Housing of a small air gripper, 6.9 bar, 1,000 a year. Datum: centre of the base, z up, jaws travel along y; mm.
- Host: four #6-32 on 12.7 (x) by 31.75 (y); two 3/32 in dowels 33 apart on y.
- Plug 26.9 x 2.6 in the base, on a VH-106 ring 0.64 thick; 395 N.
- Piston 25.3 diameter, 5.4 high, travel 4.22, its seal 25.8 on the piston, unsqueezed. Rod 6.33, with a 1/4 x 3/8 x 1/16 in U-cup under a pressed ring 12.05 x 1.4.
- Steel jaw feet slide from z 18.2 to 26.2: 17.46 over their sides, wings to x ±13.7, y ±5.7. A bar 31.96 long between them pushes endwise with up to 450 N.
- Cover at z 26.2: four #5-40 on 24.1 by 27.
- +x face: two #10-32 ports.
- -y face, z 23: 3 mm switches at x ±4.75, #2-56 at x ±12.05.

Stay within 35 x 42 and 60 g.

The 60 g limit rules out steel, which would weigh about 135 g in this shape. I mill the body from 7075-T6 bar, finish the cylinder on the lathe and hard anodise it, so that steel feet and seals can run on it. Fits are cut 0.0125 mm per face larger for the coat.

At 31.75 mm wide, 1.9 mm of wall remains outside the ring groove. The pocket is 32 mm long when coated, which gives the bar 0.04 mm of play; 450 N on its end is about 29 MPa. A bay across the pocket clears the wings.

The ports sit in the corners, where the round bore leaves metal. From them, 1.2 mm drillings reach the bore's two ends. The lower one opens into a 26.1 mm relief, which the 25.8 mm seal passes without touching. Lead-ins at 30° protect the seals during fitting. The U-cup's gland is open to the pocket, so the seal drops straight in.

The part in FreeCAD (millimetres):

```python
"""Body."""

from math import radians, sqrt, tan

import FreeCAD as App
import Part
from FreeCAD import Vector

INCH = 25.4
UNC_2 = (2.18, INCH / 56, 1.75)
UNC_5 = (3.18, INCH / 40, 2.55)
UNC_6 = (3.5, INCH / 32, 2.7)
UNF_10 = (4.83, INCH / 32, 4.05)
TAP_LEAD = 1.5  # pitches of unfinished thread on a bottoming tap
TAP_ROOM = 1.5  # pitches of drilled hole under the tap
GROWTH = 0.0125
JAW_TRAVEL = 3.3  # from 0.50 to 0.76 in over both jaws; the plays take about 0.1 of it, which leaves the 1/4 in stroke
WEDGE_ANGLE = 52  # from the jaws' line of travel; gives the rated grip up to a friction of 0.18
SLOPE = tan(radians(WEDGE_ANGLE))
STROKE = JAW_TRAVEL * SLOPE
BODY_W = 1.25 * INCH
BODY_L = 1.5 * INCH
BODY_H = 26.2
CORNER = 1.5
EDGE = 0.2
LEAD_IN = 0.3  # chamfer wherever one piece enters another
SEAL_ANGLE = 30  # of the lead-ins that a seal passes
POCKET_W = 17.5
POCKET_L = 32
POCKET_DEPTH = 8
POCKET_R = 2.75
BAY_W = 28
BAY_L = 12
BAY_R = 2.1  # on the corners that stand into the pocket, and at the wing's root
FLOOR_Z = BODY_H - POCKET_DEPTH
BORE = 1 * INCH
SEAT_D = 27
SEAT_ROOM = 0.2  # over the plug, so that the ring always finds its groove open
GROOVE_D = 28  # for a VH-106 spiral ring
GROOVE_W = 0.8
GROOVE_Z = 3 * (GROOVE_D - SEAT_D) / 2  # the ring's edge margin
PORT_RELIEF_D = 26.1  # the opening passage ends here, where the piston seal passes without touching
PORT_RELIEF_Z = 5.8
GLAND_D = 3 / 8 * INCH  # for a 1/4 x 3/8 x 1/16 in U-cup
GLAND_W = 1.7
GLAND_MOUTH = 8  # toward the bore
RETAINER_SEAT_D = 12
RETAINER_SEAT_DEPTH = 1.5
RETAINER_Z = FLOOR_Z - RETAINER_SEAT_DEPTH
GLAND_Z = RETAINER_Z - GLAND_W
PORT_THREAD = 4.2  # full thread
OPEN_PORT = (-13, 5.1)
OPEN_PASSAGE = (-11.7, 5.1)
CLOSE_PORT = (12, 13.6)
CLOSE_PASSAGE = (11, 14.55)  # in the bore's roof, above the piston's rim
PASSAGE_D = 1.2
PASSAGE_END_X = 3.5
MOUNT_X = 0.5 * INCH
MOUNT_Y = 1.25 * INCH
MOUNT_THREAD = 6  # full thread
MOUNT_MOUTH = 4
DOWEL_D = 2.44  # no. 41 reamer: a slip fit after anodising
DOWEL_Y = 33
DOWEL_DEPTH = 4
DOWEL_DRILL = 2.25
DOWEL_DRILL_DEPTH = 4.7
SENSOR_D = 3.3
SENSOR_X = 9.5
SENSOR_Z = BODY_H - 3.2
BRACKET_THREAD = 2  # full thread; the cover screws stand behind it
BRACKET_MOUTH = 2.35
SCREW_X = 24.1
SCREW_Y = 27
SCREW_THREAD = 6.6  # full thread
RING_T = 0.64
PLUG_Z = GROOVE_Z + RING_T
PLUG_H = 2.6
SEAT_Z = PLUG_Z + PLUG_H + SEAT_ROOM
LOWER_STOP_H = 0.8
PISTON_LAND = 0.8
PISTON_GROOVE_W = 1.9
PISTON_SKIRT = 1.5
UPPER_STOP_H = 0.4
PISTON_T = PISTON_LAND + PISTON_GROOVE_W + PISTON_SKIRT
PISTON_H = LOWER_STOP_H + PISTON_T + UPPER_STOP_H
PISTON_Z = PLUG_Z + PLUG_H
ROOF_Z = PISTON_Z + PISTON_H + STROKE
SCREW_PLACES = [(sx * SCREW_X / 2, sy * SCREW_Y / 2) for sy in (-1, 1) for sx in (-1, 1)]
MOUNT_PLACES = [(sx * MOUNT_X / 2, sy * MOUNT_Y / 2) for sy in (-1, 1) for sx in (-1, 1)]
DOWEL_PLACES = [(0, sy * DOWEL_Y / 2) for sy in (-1, 1)]
PORTS = [OPEN_PORT, CLOSE_PORT]
PASSAGES = [OPEN_PASSAGE, CLOSE_PASSAGE]
DOWN = Vector(0, 0, -1)


def lead(radial):
    """Length of a seal's lead-in of that radial size."""
    return radial / tan(radians(SEAL_ANGLE))


def plain_hole(d, depth):
    """A hole down from z = 0."""
    return Part.makeCylinder(d / 2, depth, Vector(0, 0, 0), DOWN)


def blind_hole(d, depth, drill, drill_depth):
    """A tapped or reamed hole down from z = 0, with its flat-bottomed pilot hole."""
    return plain_hole(d, depth).fuse(plain_hole(drill, drill_depth)).removeSplitter()


def tap_depth(thread, full):
    """How deep the tap's tip goes to leave that length of full thread."""
    return full + TAP_LEAD * thread[1]


def drill_depth(thread, full):
    return tap_depth(thread, full) + TAP_ROOM * thread[1]


def tapped_hole(thread, full):
    return blind_hole(thread[0], tap_depth(thread, full), thread[2], drill_depth(thread, full))


def countersunk(hole, mouth):
    """The hole with a 90 degree countersink of that diameter at z = 0."""
    return hole.fuse(Part.makeCone(mouth / 2, 0, mouth / 2, Vector(0, 0, 0), DOWN))


def drilled(shape, hole, plane, places):
    """The shape with the hole cut at each place (x, y) on the plane."""
    for x, y in places:
        place = plane * App.Placement(Vector(x, y, 0), App.Rotation())
        shape = shape.cut(hole.transformed(place.toMatrix()))
    return shape


def polygon(points):
    """A face through the points."""
    return Part.Face(Part.makePolygon(points + points[:1]))


def outline(corners):
    """A face through square corners (x, y, radius), all of them rounded."""
    points = [Vector(x, y, 0) for x, y, radius in corners]
    arcs = []
    for i, point in enumerate(points):
        radius = corners[i][2]
        back = (points[i - 1] - point).normalize() * radius
        ahead = (points[(i + 1) % len(points)] - point).normalize() * radius
        middle = point + (back + ahead) * (1 - sqrt(0.5))
        arcs.append((point + back, middle, point + ahead))
    edges = []
    for i, arc in enumerate(arcs):
        edges.append(Part.Arc(*arc).toShape())
        edges.append(Part.LineSegment(arc[2], arcs[(i + 1) % len(arcs)][0]).toShape())
    return Part.Face(Part.Wire(edges))


def body_plan():
    """The outline that body and cover share."""
    x, y = BODY_W / 2, BODY_L / 2
    half = [(x - CORNER, -y), (x, CORNER - y), (x, y - CORNER), (x - CORNER, y)]
    return half + [(-px, -py) for px, py in half]


def pocket_plan():
    x, y, bay_x, bay_y = POCKET_W / 2 + GROWTH, POCKET_L / 2 + GROWTH, BAY_W / 2, BAY_L / 2
    half = [(x, -y, POCKET_R), (x, -bay_y, BAY_R), (bay_x, -bay_y, POCKET_R), (bay_x, bay_y, POCKET_R), (x, bay_y, BAY_R), (x, y, POCKET_R)]
    return half + [(-px, -py, radius) for px, py, radius in half]


def cylinder_profile():
    """Radius and height of the cylinder's wall, from the base to the roof; every edge that a seal passes has a lead-in."""
    seat, groove, relief, bore = SEAT_D / 2 + GROWTH, GROOVE_D / 2 + GROWTH, PORT_RELIEF_D / 2, BORE / 2 + GROWTH
    groove_top = GROOVE_Z + GROOVE_W
    return [
        (seat + LEAD_IN, 0), (seat, lead(LEAD_IN)),
        (seat, GROOVE_Z), (groove, GROOVE_Z), (groove, groove_top), (seat + LEAD_IN, groove_top), (seat, groove_top + lead(LEAD_IN)),
        (seat, SEAT_Z), (relief, SEAT_Z), (relief, PORT_RELIEF_Z), (bore, PORT_RELIEF_Z + lead(relief - bore)), (bore, ROOF_Z)]


def gland_profile():
    """Radius and height of the gland's wall, from the roof to the pocket."""
    gland, seat = GLAND_D / 2 + GROWTH, RETAINER_SEAT_D / 2 + GROWTH
    return [
        (GLAND_MOUTH / 2, ROOF_Z), (GLAND_MOUTH / 2, GLAND_Z),
        (gland, GLAND_Z), (gland, RETAINER_Z - lead(LEAD_IN)), (gland + LEAD_IN, RETAINER_Z),
        (seat, RETAINER_Z), (seat, FLOOR_Z - LEAD_IN), (seat + LEAD_IN, FLOOR_Z)]


screw_hole = tapped_hole(UNC_5, SCREW_THREAD)
mount_hole = countersunk(tapped_hole(UNC_6, MOUNT_THREAD), MOUNT_MOUTH)
dowel_hole = countersunk(blind_hole(DOWEL_D, DOWEL_DEPTH, DOWEL_DRILL, DOWEL_DRILL_DEPTH), DOWEL_D + 2 * LEAD_IN)
bracket_hole = countersunk(tapped_hole(UNC_2, BRACKET_THREAD), BRACKET_MOUTH)
port = tapped_hole(UNF_10, PORT_THREAD)
pocket = outline(pocket_plan())
top = App.Placement(Vector(0, 0, BODY_H), App.Rotation())
bottom = App.Placement(Vector(0, 0, 0), App.Rotation(Vector(1, 0, 0), 180))
front = App.Placement(Vector(0, -BODY_L / 2, 0), App.Rotation(Vector(1, 0, 0), 90))
right = App.Placement(
    Vector(BODY_W / 2, 0, 0),
    App.Rotation(Vector(0, 0, 1), 90) * App.Rotation(Vector(1, 0, 0), 90))

body = polygon([Vector(x, y, 0) for x, y in body_plan()]).extrude(Vector(0, 0, BODY_H))
body = body.makeChamfer(EDGE, [e for e in body.Edges if e.BoundBox.ZLength < EDGE])

# Pocket for the wedge and the jaws' feet
pocket.translate(Vector(0, 0, FLOOR_Z))
body = body.cut(pocket.extrude(Vector(0, 0, POCKET_DEPTH)))
top_face = max(body.Faces, key=lambda f: f.CenterOfMass.z)
rim = [w for w in top_face.Wires if not w.isSame(top_face.OuterWire)][0]
body = body.makeChamfer(LEAD_IN, rim.Edges)

# Ring groove, plug seat, port relief, bore, rod gland
profile = [(0, 0)] + cylinder_profile() + gland_profile() + [(0, FLOOR_Z)]
cylinder = polygon([Vector(r, 0, z) for r, z in profile]).revolve(Vector(0, 0, 0), Vector(0, 0, 1), 360)
body = body.cut(cylinder)

# Cover screws
body = drilled(body, screw_hole, top, SCREW_PLACES)

# Mounting holes
body = drilled(body, mount_hole, bottom, MOUNT_PLACES)
body = drilled(body, dowel_hole, bottom, DOWEL_PLACES)

# Each switch looks at the end of one foot
sensor_hole = plain_hole(SENSOR_D, (BODY_L - POCKET_L) / 2 + POCKET_R)
body = drilled(body, sensor_hole, front, [(sx * SENSOR_X / 2, SENSOR_Z) for sx in (-1, 1)])
body = drilled(body, bracket_hole, front, [(sx * SCREW_X / 2, SENSOR_Z) for sx in (-1, 1)])

# Ports, and their passages to the two ends of the bore
body = drilled(body, port, right, PORTS)
body = drilled(body, plain_hole(PASSAGE_D, BODY_W / 2 - PASSAGE_END_X), right, PASSAGES)

result = body.removeSplitter()
Part.show(result)
```
